The cover closes the motor end of an oil-filled gearbox and carries a 15 kg servomotor that overhangs it by 310 mm and reacts 20 N m. Measured from the pinion shaft's axis on the gasket face, the housing offers eight M6 threads at (±45, 47), (±62, 14), (±62, -55) and (±54, -127) and two 6 mm dowels at (-61, -25) and (61, -85), on a face 138 wide that reaches from 57 above to 138 below, round an oil opening 100 wide that ends in a half circle 50 above the axis and reaches 115 below it; the shaft turns with its end 1 mm short of the face. The motor's axis lies 53 below, where its gear needs accurate centres: it brings a 110 mm pilot 3.5 high, a 54 mm nose with an O-ring reaching 12 mm in, and four M8 screws on 130 at 45°, under a 160 mm flange cut to 140 at the sides; oil is filled in here, and 1,200 covers are needed a year.

A plate with bores, recesses and an oil side suits sand-cast iron, milled on both faces. It is 18 mm thick, which leaves room for M8 threads 13 mm deep in blind holes. About 3 mm of iron stays behind them, so no oil creeps out along the screws.

The pilot bore is 110.02 mm and 4 mm deep, so the motor seats on its flange and not on the pilot's end. Behind it, a 54.2 mm bore takes the nose and its O-ring. The dowel holes fix this bore to the pinion shaft's axis and so set the gear centres.

Two of the M6 screws lie under the motor's flange. All eight heads are therefore sunk 6.5 mm. A recess 64 mm across and 5 mm deep gives the turning shaft end 6 mm of room. The M14 x 1.5 filler hole sits 43 mm above the shaft's axis. The two upper corners stay 2.5 mm proud.

The part in CadQuery (millimetres):

```python
"""Input cover. z = 0 on the gasket, the origin on the pinion shaft's axis."""

import cadquery as cq

OUTPUT_Z = 138  # pinion shaft's axis over the cover's lower edge
OFFSET = 53  # rotor axis under it: the centre distance of the helical stage
LEAD_IN = 0.5
PILOT_PLAY = 0.02
PITCH = {8: 1.25}
SAND_DRAFT = 1
COVER_TOP = 57
COVER_HALF = 69
DOWEL_D = 6
DOWEL_DEPTH = 9
COVER_SCREWS = [(s * y, z) for y, z in ((45, 47), (62, 14), (62, -55), (54, -127)) for s in (-1, 1)]
COVER_DOWELS = [(-61, -25), (61, -85)]  # set unevenly, so that the cover fits one way
COVER_T, COVER_CORNER, COVER_R, COVER_PAD_H, COVER_PAD_R = 18, 12, 6, 2.5, 4
PLUG_Z, PLUG_SPOT_D, PLUG_SPOT = 43, 23, 1  # DIN 908 M14 x 1.5
COUNTERBORE_M6 = (11, 6.5)
MOTOR_PILOT, MOTOR_PILOT_H, MOTOR_CIRCLE, MOTOR_THREAD = 110, 3.5, 130, 13  # servo flange of EN 50347: pilot 110, holes on 130
NOSE_BORE = 54.2
OIL_ROOM_D = 64
OIL_ROOM = 5


def reamed(d, depth):
    """A blind dowel hole that runs from the origin toward +z."""
    core = round(d - 0.2, 1) / 2
    return (
        cq.Workplane("XZ")
        .polyline([(0, 0), (d / 2, 0), (d / 2, depth), (core, depth), (core, depth + 1), (0, depth + 1 + 0.6 * core)])
        .close()
        .revolve(360, (0, 0), (0, 1))
    )


COVER_OUTLINE = [(-COVER_HALF, 7 - OUTPUT_Z), (7 - COVER_HALF, -OUTPUT_Z), (COVER_HALF - 7, -OUTPUT_Z), (COVER_HALF, 7 - OUTPUT_Z), (COVER_HALF, COVER_TOP - COVER_CORNER),
                 (COVER_HALF - COVER_CORNER, COVER_TOP), (COVER_CORNER - COVER_HALF, COVER_TOP), (-COVER_HALF, COVER_TOP - COVER_CORNER)]
COVER_PAD = [(53, COVER_TOP + 9), (53, 38), (60, 28), (COVER_HALF + 9, 28), (COVER_HALF + 9, COVER_TOP + 9)]


def revolved_cover_bore():
    """Bore for the motor's nose and recess for its pilot."""
    nose, pilot = NOSE_BORE / 2, (MOTOR_PILOT + PILOT_PLAY) / 2
    floor = COVER_T - MOTOR_PILOT_H - 0.5
    return (
        cq.Workplane("XZ")
        .polyline([
            (0, 0),
            (nose + LEAD_IN, 0),
            (nose, LEAD_IN),
            (nose, floor - LEAD_IN),
            (nose + LEAD_IN, floor),
            (pilot, floor),
            (pilot, COVER_T - LEAD_IN),
            (pilot + LEAD_IN, COVER_T),
            (0, COVER_T),
        ])
        .close()
        .revolve(360, (0, 0), (0, 1))
    )


outline = cq.Sketch().polygon(COVER_OUTLINE + COVER_OUTLINE[:1]).vertices().fillet(COVER_R)
part = cq.Workplane("XY").placeSketch(outline).extrude(COVER_T + COVER_PAD_H, taper=SAND_DRAFT)

# The outer face is milled down between the two raised corners
top = cq.Workplane("XY", origin=(0, 0, COVER_T))
pad = top.polyline(COVER_PAD).close().extrude(COVER_PAD_H).edges("|Z").fillet(COVER_PAD_R)
milled = (
    cq.Workplane("XY", origin=(0, 0, COVER_T))
    .rect(4 * COVER_HALF, 4 * OUTPUT_Z)
    .extrude(COVER_PAD_H)
    .cut(pad)
    .cut(pad.mirror("YZ"))
)
part = part.cut(milled)

part = part.cut(revolved_cover_bore().translate((0, -OFFSET, 0)))
part = part.cut(cq.Workplane("XY").circle(OIL_ROOM_D / 2).extrude(OIL_ROOM))

part = (
    part.copyWorkplane(cq.Workplane("XY", origin=(0, 0, COVER_T)))
    .pushPoints(COVER_SCREWS)
    .cboreHole(6.6, *COUNTERBORE_M6)
)
part = (
    part.copyWorkplane(cq.Workplane("XY", origin=(0, 0, COVER_T)))
    .pushPoints([(0, PLUG_Z)])
    .cboreHole(14, PLUG_SPOT_D, PLUG_SPOT)
)
# Blind M8 threads for the motor, each over its flat-bottomed core hole
part = (
    part.copyWorkplane(cq.Workplane("XY", origin=(0, -OFFSET, COVER_T)))
    .polarArray(MOTOR_CIRCLE / 2, 45, 360, 4)
    .cboreHole(6.8, 8, MOTOR_THREAD, depth=MOTOR_THREAD + 1.6 * PITCH[8])
)

for x, y in COVER_DOWELS:
    part = part.cut(reamed(DOWEL_D + 0.02, DOWEL_DEPTH).translate((x, y, 0)))

result = part
```
